This upright wall carries one drive servo of a classroom buggy and holds the top of its circuit board. We need 8,000 a year. Datum: the wheel axis, y rearward, z up.

The servo case, 23.2 x 12.5 mm, stands upright through the wall with its middle at z = -5.5. Its ears lie on the outer face, over a 1 mm shim, with M2 holes 28 mm apart. A flat lead, about 3.5 mm wide, leaves the case's upper end and goes in ahead of it. Stall torque is 0.127 N m.

The board is 54 mm high and 1.6 mm thick, and leans back 8 degrees. Square to the board, its back is 24.2 mm ahead of the axis; along it, its lower edge is 18.8 mm below. Its foot must swing forward for removal, once the retaining bar ahead of it is pulled from the floor.

The floor's top is at z = -17.2. It is 3 mm thick, has a slot for a 6 mm tab at y = -19, an M3 x 12 screw from below at y = 19, and is open round the servo. A 3 mm cross plate with 6 mm tabs enters at y = 6 and 29, underside z = 13. A 7.9 x 2.5 mm lead plug must pass behind the board. Add-ons need a 3 mm hole at y = -2.5, z = 32, and a trailer needs a notch for 3 mm sheet, 6 mm deep, in the rear edge at z = -2.

A flat wall with many openings suits laser-cut 3 mm acrylic, and one outline serves both sides. The servo window is 13 x 23.7 mm. Its screw holes open into it through 4.6 mm notches, because the lead needs room past the case's end. The lower ear screw lies at floor level, so a 19 x 36 mm seat reaches down through the floor.

Two M2 screws at 100 N each hold about 0.84 N m by friction, well over the stall torque.

The front edge follows the board's back. A 4 mm toe supports the board, and a hook laps 0.8 mm over its top edge, enough to hold it yet let it drop out once the foot swings forward. A recess 4 mm deep is cut behind the board, and a 10.6 mm hole passes the plug.

A tab and a T-slot with its nut 4.5 mm up fix the foot. A 3 mm hole and a rear notch are also cut.

CAD program (build123d, mm):

```python
"""Inner plate, drawn flat from the wheel axis: x is the brief's y (rearward), y its z (up), and z runs through the sheet."""

import math
from build123d import *

SHEET = 3
PLAY = 0.25  # of a tab along its slot
SHEET_PLAY = 0.35  # across a slot: extruded sheet is up to 8 % thick, and the cut strays by 0.1
RELIEF_D = 0.8  # in the corners of slots, against cracks
M3 = 3
NUT_AF, NUT_H = 5.5, 2.4  # ISO 4032 M3
M2_HOLE = 2.2
EDGE_LEAN = 12  # of the rear edge
TAIL = 38.5  # from the axle to the rear edge
TAIL_R = 10
FLOOR_TOP = -17.2
RIDGE, RIDGE_SLOPE = 40, 11  # top edge: distance from the axle, fall to the rear
HOOK_R, HOOK_LIP, HOOK_DROP, HOOK_PLAY, HOOK_GAP = 4, 3, 0.8, 0.4, 0.4
TOE = 4  # the servo board stands on it; the retaining bar lets its foot swing 0.4
RECESS, RECESS_DEPTH = (22, 42), 4  # along the servo board, for the leads
LEAD_HOLE, LEAD_HOLE_D = (18, 21), 10.6  # a servo plug passes
LEAD_LOBE, LEAD_LOBE_D = 5.2, 5.4
PIVOT, PIVOT_D = (-2.5, 32), 3  # for add-ons
HITCH_Z, HITCH_DEPTH = -2, 6  # notch for the trailer
FOOT_TAB_Y, FOOT_TAB = -19, 6
FOOT_SCREW_Y, FOOT_NUT_WEB, FOOT_SLOT_L = 19, 4.5, 10.5
PEN_PLATE_Z = 13
PEN_TAB_Y, PEN_TAB = (6, 29), 6  # the cross plate's tabs pass this plate and prop the side plate outside it against a hand's grip
SERVO_L = 23.2
SERVO_W = 12.5
SERVO_AXIS = 6.1
EAR_PITCH = 28
SERVO_MID = SERVO_AXIS - SERVO_L / 2
SERVO_PLAY = 0.5
LEAD_NOTCH = 4.6  # the ear screws' holes open into the window so wide: the lead passes as a servo goes in
MOUNT_W, MOUNT_L, MOUNT_R = 19, 36, 2  # the seat round a servo, on the inner plate and on its shim
BOARD_LEAN = 8
BOARD_BACK, BOARD_FOOT = 24.2, 18.8  # ahead of and below the axle
BOARD_H = 54
PCB = 1.6


def polar(r, angle):
    return r * math.cos(math.radians(angle)), r * math.sin(math.radians(angle))


def meet(a, b):
    """Where two straight edges cross; each is (direction of its normal, distance from the axle)."""
    (ax, ay), (bx, by) = polar(1, a[0]), polar(1, b[0])
    det = ax * by - ay * bx
    return (a[1] * by - b[1] * ay) / det, (ax * b[1] - bx * a[1]) / det


def level(z):
    return 270, -z


def on_board(up, forward):
    """The point of a side plate that lies so far up the servo board and so far ahead of its back."""
    return meet((180 - BOARD_LEAN, BOARD_BACK + forward), (90 - BOARD_LEAN, up - BOARD_FOOT))


REAR_EDGE = (-EDGE_LEAN, TAIL)


def outline(*corners):
    """A polygon from (point, corner radius) pairs."""
    with BuildSketch(mode=Mode.PRIVATE) as shape:
        with BuildLine():
            Polyline(*[point for point, _ in corners], close=True)
        make_face()
        for point, radius in corners:
            if radius:
                fillet(shape.vertices().sort_by_distance((*point, 0))[0], radius)
    face = shape.sketch.face()
    return face if face.normal_at().Z > 0 else -face


def tab_slot(length, width=SHEET):
    """The slot for a tab of that size, with play and relieved corners."""
    with BuildSketch(mode=Mode.PRIVATE) as slot:
        Rectangle(length + PLAY, width + SHEET_PLAY)
        with GridLocations(length + PLAY - RELIEF_D / 2, width + SHEET_PLAY - RELIEF_D / 2, 2, 2):
            Circle(RELIEF_D / 2)
    return slot.sketch


def t_slot(length, web):
    """Takes an M3 screw along +x from a plate's edge, and its nut behind a web."""
    with BuildSketch(mode=Mode.PRIVATE) as slot:
        Rectangle(2 * length, M3 + PLAY)
        with Locations((web + (NUT_H + PLAY) / 2, 0)):
            RectangleRounded(NUT_H + PLAY, NUT_AF + PLAY, 0.2)
    return slot.sketch


def servo_window():
    """The window for the 23.2 x 12.5 servo case about its middle, and the holes for its two M2 ear screws."""
    end = (SERVO_L + SERVO_PLAY) / 2
    with BuildSketch(mode=Mode.PRIVATE) as opening:
        RectangleRounded(SERVO_W + SERVO_PLAY, 2 * end, 0.8)
        with PolarLocations(0, 2):
            Polygon((LEAD_NOTCH / 2, end), (M2_HOLE / 2, EAR_PITCH / 2), (-M2_HOLE / 2, EAR_PITCH / 2), (-LEAD_NOTCH / 2, end), align=None)
        with GridLocations(0, EAR_PITCH, 1, 2):
            Circle(M2_HOLE / 2)
    return opening.sketch


ridge, foot = (90 - RIDGE_SLOPE, RIDGE), level(FLOOR_TOP)
lip, nose = PCB + HOOK_PLAY, PCB + HOOK_PLAY + HOOK_LIP
toe = on_board(0, TOE)
corners = [
    (meet(foot, REAR_EDGE), 1), (meet(REAR_EDGE, ridge), TAIL_R),
    (meet(ridge, (180 - BOARD_LEAN, BOARD_BACK + nose)), HOOK_R),
    (on_board(BOARD_H - HOOK_DROP, nose), 0.3), (on_board(BOARD_H - HOOK_DROP, lip), 0),  # hook over the servo board
    (on_board(BOARD_H + HOOK_GAP, lip), 0), (on_board(BOARD_H + HOOK_GAP, 0), 0),
    (on_board(RECESS[1], 0), 0.5), (on_board(RECESS[1], -RECESS_DEPTH), 1), (on_board(RECESS[0], -RECESS_DEPTH), 1), (on_board(RECESS[0], 0), 0.5),
    (on_board(0, 0), 0), (toe, 0.5), ((toe[0], FLOOR_TOP), 0),
]
with BuildPart() as plate:
    with BuildSketch():
        add(outline(*corners))
        with Locations((FOOT_TAB_Y, FLOOR_TOP)):
            RectangleRounded(FOOT_TAB, 2 * SHEET, 0.5)
        with Locations((0, SERVO_MID)):  # the servo's seat; its lower end is a tab through the floor
            RectangleRounded(MOUNT_W, MOUNT_L, MOUNT_R)
            add(servo_window(), mode=Mode.SUBTRACT)
        with Locations((FOOT_SCREW_Y, FLOOR_TOP)):
            add(t_slot(FOOT_SLOT_L, FOOT_NUT_WEB), rotation=90, mode=Mode.SUBTRACT)
        with Locations(*[(y, PEN_PLATE_Z + SHEET / 2) for y in PEN_TAB_Y]):
            add(tab_slot(PEN_TAB), mode=Mode.SUBTRACT)
        with Locations(meet(level(HITCH_Z), REAR_EDGE)):
            RectangleRounded(2 * HITCH_DEPTH, SHEET + SHEET_PLAY, 0.4, mode=Mode.SUBTRACT)
        with Locations(LEAD_HOLE):
            Circle(LEAD_HOLE_D / 2, mode=Mode.SUBTRACT)
            with Locations((0, LEAD_LOBE)):
                Circle(LEAD_LOBE_D / 2, mode=Mode.SUBTRACT)
        with Locations(PIVOT):
            Circle(PIVOT_D / 2, mode=Mode.SUBTRACT)
    extrude(amount=SHEET)

result = plate.part
```
